The plate links the chassis of a prosthetic hand to its bought wrist plug. Datum: the wrist axis and wrist face; heights are toward the back of the hand.

Behind it, the plug has a 36 mm flange whose face is 1.5 mm ahead of the datum, with M3 threads 6 mm to each side, 12 mm above and below the axis. Its wires come out 14.8 mm above the axis, in a 6 mm grommet.

Ahead of it, the chassis ends in a foot 28 mm wide, from 5 mm below to 8.5 mm above the axis, with its face at 4.5 mm. Three M3 threads lie 1.8 mm above the axis, at the middle and 9.5 mm to each side.

The shell round it is 44.4 mm inside, and the fixed wrist ring ends at the datum.

Worst load: 300 N toward the back, 71 mm ahead of the datum. 200 pieces a year.

At the foot the lean makes 300 N x 66.5 mm = 20 N m. The foot tips about its upper edge, 6.7 mm above the screws, so they share 3.0 kN, or 1.0 kN each. An M3 screw of class 80 yields near 3 kN.

I choose 7075-T6 for the countersinks, turn the 44 mm disc, 5 mm thick, and mill the rest. It begins 0.5 mm ahead of the datum, clear of the fixed ring.

- A 36.05 mm recess, 1 mm deep, centres the plug.
- A groove 13.6 mm wide and 1 mm deep keys the foot, so the screws needn't carry the twist.
- The three foot screws enter from the plug's side and the four plug screws from the front. All are countersunk, so both faces stay flat. The foot is screwed on first, as the plug then covers those heads.
- A 6 mm hole passes the wires.

CAD program (build123d, mm):

```python
"""Wrist plate. Origin on the wrist axis in the wrist face; Z points ahead, and heights run along Y."""

import math
from build123d import *

DECK_TOP = 8.5
FOOT = (4.5, 11, 28, -5)
FOOT_SCREWS, FOOT_SCREW_Z = (-9.5, 0, 9.5), 1.8
PLUG_FLANGE = 36
PLUG_FACE = 1.5
PLATE_D, PLATE, WRIST_WIRES, WRIST_WAY = 44, (0.5, 5.5), (0, 14.8), 6
PLUG_SCREWS = ((6, 12), (-6, 12), (-6, -12), (6, -12))
ABOVE = (Align.CENTER, Align.CENTER, Align.MIN)
CUT = Mode.SUBTRACT
FLIP = Rot(180, 0, 0)


def polar(radius, angle):
    return radius * math.cos(math.radians(angle)), radius * math.sin(math.radians(angle))


def heading(a, b):
    return math.degrees(math.atan2(b[1] - a[1], b[0] - a[0]))


def contour(*corners):
    """A face bounded, anticlockwise, by arcs (x, y, radius) and their tangents. A negative radius is hollow, 0 is sharp."""
    spans = []
    for (x0, y0, r0), (x1, y1, r1) in zip(corners, corners[1:] + corners[:1]):
        out = Vector(polar(1, heading((x0, y0), (x1, y1)) - math.degrees(math.acos((r0 - r1) / math.hypot(x1 - x0, y1 - y0)))))
        spans.append((Vector(x0, y0) + out * r0, Vector(x1, y1) + out * r1))
    edges = []
    for (a, b), (c, _) in zip(spans, spans[1:] + spans[:1]):
        edges.append(Edge.make_line(a, b))
        if (c - b).length > 1e-6:
            edges.append(Edge.make_tangent_arc(b, b - a, c))
    return Face(Wire(edges))


def rod(d, z0, z1, at=Location(), mode=Mode.ADD):
    """A round boss, or with mode=CUT a hole, along the z of a frame."""
    with Locations(at * Pos(0, 0, min(z0, z1))):
        Cylinder(d / 2, abs(z1 - z0), align=ABOVE, mode=mode)


def block(xs, ys, zs, at=Location(), r=0.0, mode=Mode.ADD):
    """A block, or with mode=CUT a pocket, between limits; r rounds its upright corners."""
    (x0, x1), (y0, y1), (z0, z1) = sorted(xs), sorted(ys), sorted(zs)
    plan = contour((x0 + r, y0 + r, r), (x1 - r, y0 + r, r), (x1 - r, y1 - r, r), (x0 + r, y1 - r, r))
    extrude(at * Pos(0, 0, z0) * plan, z1 - z0, mode=mode)


def both(width):
    return -width / 2, width / 2


def turned(*profile, at=Location(), mode=Mode.ADD):
    """Revolves a profile of (diameter, z) about the z of a frame."""
    section = Face(Wire.make_polygon([(d / 2, 0, z) for d, z in profile]))
    add(at * Solid.revolve(section, 360, Axis.Z), mode=mode)


def countersunk(d, at, depth):
    """Clearance hole and seat of an ISO 10642 screw."""
    head, hole = 2.24 * d, d + 0.2
    turned((0, 0), (head, 0), (hole, (hole - head) / 2), (hole, -depth), (0, -depth), at=at, mode=CUT)


rear, front = PLATE
with BuildPart() as plate:
    rod(PLATE_D, rear, front)
    chamfer(plate.edges().filter_by(GeomType.CIRCLE), 0.4)
    rod(PLUG_FLANGE + 0.05, rear, PLUG_FACE, mode=CUT)
    block(both(PLATE_D), (FOOT[3] - 0.05, DECK_TOP + 0.05), (FOOT[0], front), mode=CUT)  # keys the chassis
    rod(WRIST_WAY, rear, front, Pos(WRIST_WIRES), CUT)
    for point in PLUG_SCREWS:
        countersunk(3, Pos(*point, front), 6)
    for y in FOOT_SCREWS:
        countersunk(3, Pos(y, FOOT_SCREW_Z, PLUG_FACE) * FLIP, 6)

result = plate.part
```
